Where a 40 mm boom breaks out of the top of a drone's wing, the skin has a notch up to 42 mm wide that runs about 170 mm forward from the trailing edge. The part must cover this notch and smooth the air's way round the boom. The boom is level. Relative to its axis, the wing's surface is 23 mm up at 175 mm ahead of the trailing edge, and falls to 17 mm below at the trailing edge itself. An M3 button-head screw, 5.7 mm across, sits on top of the boom 5 mm ahead of the trailing edge, leaning 2.5° outward, and must stay within reach. Only air and rain load the part. 100 a year for the left wing.

The job is to seal and to smooth, so the cuff is a thin shell, 1 mm of sintered PA12, painted. Its section changes all along its length, which rules out a bent sheet.

Each section has a crown over the boom, a hollow fillet on either side and a flat lip 6 mm wide that is bonded to the skin. The fillet's radius, taken on the cuff's underside, is at least 10 mm; on the air's side it is 1 less. It grows to about 19 toward the trailing edge, because the boom stands ever higher above the skin. The cuff therefore widens from about 16 mm at the front to 90 at the rear.

At the front end the boom is still under the skin, so the cuff rides over the skin as a low ridge and covers the notch's tip. At its full height the ridge would end up to 0.6 mm off the skin, over a width of 11 mm. It therefore sinks toward the front edge, which stands less than 0.2 mm off and is closed by the lip's adhesive. A 6.4 mm hole, leaning with the screw, lets its head through.

The shell alone would cover the notch but not seal it. At the trailing edge its end would be open on either side of the boom: between boom, fillet and skin is a gap about 29 mm wide at the skin and 17 high, which would let rain into the notch. A wall 3 mm thick closes this end. It is bored to clear the boom by 0.3 mm and reaches under the boom's flank. It stands 0.3 to 0.8 mm off the skin and, over the notch, where the upper skin is missing, about 2 mm off the lower one. Sealant fills these joints from behind.

With this wall the cuff can't be laid on from above, so it is slid on from behind. The skin falls all the way aft, so the lips meet their adhesive only at the end of the travel. This is asked of the wing's assembly: the cuff goes on before the arm's socket, whose ring is 46 mm across, is bonded into the boom's end. The socket's 3 mm clocking pin then goes in through a 3.6 mm hole in the cuff's inboard flank, which is filled with sealant afterwards.

The crown clears the boom by about 0.1 mm, and the screw's hole opens into this slit. A bead of sealant is therefore laid across the inside of the crown, 20 mm ahead of the rear edge, and is drawn back into a film as the cuff slides on. That leaves 12 mm of film ahead of the hole. The hole itself is wiped clean, so that the screw stays within reach. The boom's end pushes part of the bead ahead of it, so its mouth is stopped with a foam plug until the cuff is on. The plug is then drawn out, and the boom's end and the pin's hole are wiped clean before the socket is bonded in.

The part in CadQuery (millimetres):

```python
"""Rear cuff left. x runs outboard, y aft, z up; the boom's axis is at x = 638, z = 335, and the wing's trailing edge there at y = 325."""

import math
import cadquery as cq

GLUE = 0.1
SEAM = 0.05
PRINT_WALL = 1.0
WING = [(188, -31, 346, 324.5, 306, 0.156, 0.035), (1595, 53, 281, 339, 339, 0.128, 0.035), (1660, 57, 283, 344, 342, 0.123, 0.033),
        (1715, 76, 292, 351, 350, 0.118, 0.03), (1755, 116, 304, 359, 359, 0.114, 0.026), (1785, 205, 316, 368, 368, 0.112, 0.022),
        (1800, 290, 322, 374, 374, 0.14, 0.02)]
SKIN = 0.9
BOOM_X = 638
BOOM_Z = 335
BOOM_D = 40
JOINT_YS = (-60, 366)
ROTOR_CANT = 2.5
BOOM_SCREW_Z = -46
HEAD_HOLE = 6.4
CLOCK_D = 3
REAR_CUFF = (150, 325)
CUFF_FILLET = 10
CUFF_LIP = 6
CUFF_END, CUFF_SEAL = 3, 0.3  # the rear wall's thickness; its room for sealant at the boom and the skin
Y = cq.Vector(0, 1, 0)
Z = cq.Vector(0, 0, 1)


def rod(start, way, d, length):
    return cq.Solid.makeCylinder(d / 2, length, cq.Vector(*start), way)


def through(rows, x):
    """The row at x, on smooth curves that never overshoot the given rows."""
    steps = [b[0] - a[0] for a, b in zip(rows, rows[1:])]
    rates = [[(v - u) / h for u, v in zip(a, b)] for a, b, h in zip(rows, rows[1:], steps)]
    k = max([0] + [i for i in range(len(steps)) if rows[i][0] <= x])

    def slope(i):
        if i in (0, len(steps)) or (i == 1 and rows is WING):  # the wing is straight out to its tip curve
            return rates[max(i - 1, 0)]
        return [2 * p * q / (p + q) if p * q > 0 else 0 for p, q in zip(rates[i - 1], rates[i])]

    t, h = (x - rows[k][0]) / steps[k], steps[k]
    return [(1 + 2 * t) * (1 - t) ** 2 * a + t * (1 - t) ** 2 * h * p + t * t * (3 - 2 * t) * b + t * t * (t - 1) * h * q
            for a, b, p, q in zip(rows[k], rows[k + 1], slope(k), slope(k + 1))]


def spread(a, b, count):
    return [a + (b - a) * k / (count - 1) for k in range(count)]


def naca(s):
    """Half the thickness of a four-digit section one thick, at s squared of the chord."""
    return 5 * (0.2969 * s - 0.126 * s ** 2 - 0.3516 * s ** 4 + 0.2843 * s ** 6 - 0.1036 * s ** 8)


def wing_point(x, s, side, grow=0):
    """On the upper (side 1) or lower (-1) skin's inner face; grow moves it outward."""
    _, le, te, z_le, z_te, thick, camber = through(WING, x)
    sweep = math.hypot(1, through(WING, x + 0.5)[1] - through(WING, x - 0.5)[1])
    u, chord = s * s, te - le
    return cq.Vector(x, le + chord * u - grow * min(sweep, 4) * (1 - s) ** 4,
                     z_le + (z_te - z_le) * u + chord * (4 * camber * u * (1 - u) + side * thick * naca(s)) + side * (SEAM + grow))


def wing_z(x, y, side, grow=0):
    _, le, te, *_ = through(WING, x)
    return wing_point(x, math.sqrt(min(max((y - le) / (te - le), 0), 1)), side, grow).z


CANT = cq.Vector(math.sin(math.radians(ROTOR_CANT)), 0, math.cos(math.radians(ROTOR_CANT)))
INBOARD = CANT.cross(Y)


def cuff_run(y, grow):
    """Across the boom's back: a lip on the skin, a fillet, the crown, and down again. It rides over the skin where the boom goes under."""
    def skin(u):
        return wing_z(BOOM_X + u, y, 1, SKIN + GLUE) - BOOM_Z

    ride = min(0.2 + (y - REAR_CUFF[0]) / 12, 1)  # the ridge sinks to the skin at the front edge
    boom, over = BOOM_D / 2 + GLUE, skin(0) + 0.3 * ride
    r, fillet_radius = (boom + over + math.hypot(over - boom, 1.5 * ride)) / 2, max(CUFF_FILLET, 2 - skin(0))
    reach = math.sqrt((r + fillet_radius) ** 2 - (skin(0) + fillet_radius) ** 2)
    origin, flanks = cq.Vector(BOOM_X, y, BOOM_Z), []
    for side in (1, -1):
        rise = skin(side * reach) + fillet_radius
        centre, lip = cq.Vector(side * math.sqrt((r + fillet_radius) ** 2 - rise ** 2), 0, rise), side * (reach + CUFF_LIP)
        down = centre.normalized()
        flanks.append([origin + cq.Vector(lip, 0, skin(lip) + grow),
                       *(origin + centre - way * (fillet_radius - grow) for way in (Z, (Z + down).normalized(), down))])
    crown = cq.Edge.makeThreePointArc(flanks[0][-1], origin + Z * (r + grow), flanks[1][-1])
    edges = [edge for f in flanks for edge in (cq.Edge.makeLine(*f[:2]), cq.Edge.makeThreePointArc(*f[1:]))]
    return [*edges, crown], [f[0] for f in flanks]


def cuff_end():
    """A wall round the boom that closes the cuff's rear end; its rim lies in the middle of the shell."""
    sections = []
    for y in spread(*REAR_CUFF, 15)[-3:]:
        (_, outboard, _, inboard, crown), _ = cuff_run(y, PRINT_WALL / 2)
        feet = [outboard.startPoint(), inboard.startPoint()]
        heels = [foot - Z * (PRINT_WALL / 2 + GLUE - CUFF_SEAL) for foot in feet]
        corners = [feet[0], *heels, feet[1]]
        sections.append(cq.Wire.assembleEdges([outboard, crown, inboard, *map(cq.Edge.makeLine, corners, corners[1:])]))
    slab = (
        cq.Workplane("XY", origin=(BOOM_X, REAR_CUFF[1] - CUFF_END, BOOM_Z))
        .box(120, CUFF_END + 5, 80, centered=(True, False, True))
    )
    return (
        cq.Workplane(obj=cq.Solid.makeLoft(sections))
        .intersect(slab)
        .cut(rod((BOOM_X, REAR_CUFF[1] - 10, BOOM_Z), Y, BOOM_D + 2 * CUFF_SEAL, 20))
    )


def make_rear_cuff_left():
    """Blends the boom into the upper skin, and seals its notch. Slid on from behind, before the arm's socket."""
    sections = []
    for y in spread(*REAR_CUFF, 15):
        (inner, low), (outer, high) = cuff_run(y, 0), cuff_run(y, PRINT_WALL)
        sections.append(cq.Wire.assembleEdges([*inner, *outer, *map(cq.Edge.makeLine, low, high)]))
    screw = (BOOM_X, JOINT_YS[1] + BOOM_SCREW_Z, BOOM_Z)
    return (
        cq.Workplane(obj=cq.Solid.makeLoft(sections))
        .union(cuff_end())
        .cut(rod(screw, CANT, HEAD_HOLE, BOOM_D))
        .cut(rod(screw, INBOARD, CLOCK_D + 0.6, BOOM_D))  # for the socket's clocking pin
    )


result = make_rear_cuff_left()
```
